- Ends the down-stroke of a hand dispenser's piston and trims the dose.
- Datum: the landing face of a fixed stop ring, 14.8 mm inside and 24.7 mm outside; heights upward.
- The grip's cap has a female 8 x 0.5 mm thread from 7 to 23.5 mm. Its underside is at 7 mm.
- The trim range is 1.5 mm up and down within that thread.
- Piston below: 13 mm across, tapped M6 x 1, 15.5 mm deep. A 2 mm cross pin locks it 10 mm below the datum.
- A cover's blade, 6.8 x 2.4 mm, reaches down to 18 mm and must lock the screw at every trim.
- A shove of 100 N lands on the ring.
- The piston displaces 143 mm³ per millimetre.
- Dry, with acid vapour; 3,000 a year.

One turned part can be stop, adjuster and piston holder at once. PEEK suits it: stiff, strong in fine threads and free of metal. Lathe work also gives the short, exact collar.

The collar is 17 mm across and 3 mm thick. It overlaps the ring by 1.1 mm all round, 55 mm², so 100 N gives 1.8 MPa. Its top is 4 mm below the cap, enough for the 1.5 mm of trim.

The upper thread runs from 5 to 21 mm, and 14 mm of it engages at the middle setting. One turn shifts the stop by 0.5 mm, or 72 µl. The 7 mm relief under it carries the shove at 2.6 MPa.

The top slot is 2.5 mm wide and 5 mm deep. The blade enters by 3 mm, and still by 1.5 mm with the screw at its lowest; at its highest, 0.5 mm is left below the blade. The M6 stud is 14 mm long, with a relief at the shoulder so the piston pulls up flat, and the pin hole crosses it.

CAD program (FreeCAD, mm):

```python
"""Calibration screw."""

import FreeCAD as App
import Part
from FreeCAD import Vector

STUD_THREAD = (6, 1)
FINE_THREAD = (8, 0.5)
CYLINDER_D = 17
STUD_L = 14
LOCK_HOLE = 2
LOCK_PIN_DROP = 10
SCREW_COLLAR_D = 17
SCREW_COLLAR_H = 3
SCREW_L = 21
SCREW_THREAD_FROM = 5
SCREW_SLOT = (2.5, 5)


def turned(profile):
    """Revolves (r, z) points about the z axis."""
    points = [Vector(r, 0, z) for r, z in profile]
    section = Part.Face(Part.makePolygon(points + points[:1]))
    return section.revolve(Vector(0, 0, 0), Vector(0, 0, 1), 360)


def stud():
    """Profile of an M6 stud with its relief, down from a shoulder at z = 0."""
    r = STUD_THREAD[0] / 2
    return [(r - 0.7, 0), (r - 0.7, -2), (r, -2), (r, 0.8 - STUD_L), (r - 0.8, -STUD_L), (0, -STUD_L)]


def lock_hole(shoulder):
    """Drilled through piston and stud once they are screwed tight."""
    return Part.makeCylinder(LOCK_HOLE / 2, CYLINDER_D,
                             Vector(-CYLINDER_D / 2, 0, shoulder - LOCK_PIN_DROP), Vector(1, 0, 0))


r, collar = FINE_THREAD[0] / 2, SCREW_COLLAR_D / 2
# its collar is the lower stop; three turns each way, of 72 microlitres each
piece = turned([(0, SCREW_L), (r - 0.5, SCREW_L), (r, SCREW_L - 0.5), (r, SCREW_THREAD_FROM), (r - 0.5, SCREW_THREAD_FROM), (r - 0.5, SCREW_COLLAR_H),
                (collar, SCREW_COLLAR_H), (collar, 0), *stud()])
slot = Part.makeBox(SCREW_COLLAR_D, *SCREW_SLOT,
                    Vector(-SCREW_COLLAR_D / 2, -SCREW_SLOT[0] / 2, SCREW_L - SCREW_SLOT[1]))
piece = piece.cut(slot).cut(lock_hole(0))

result = piece
Part.show(result)
```
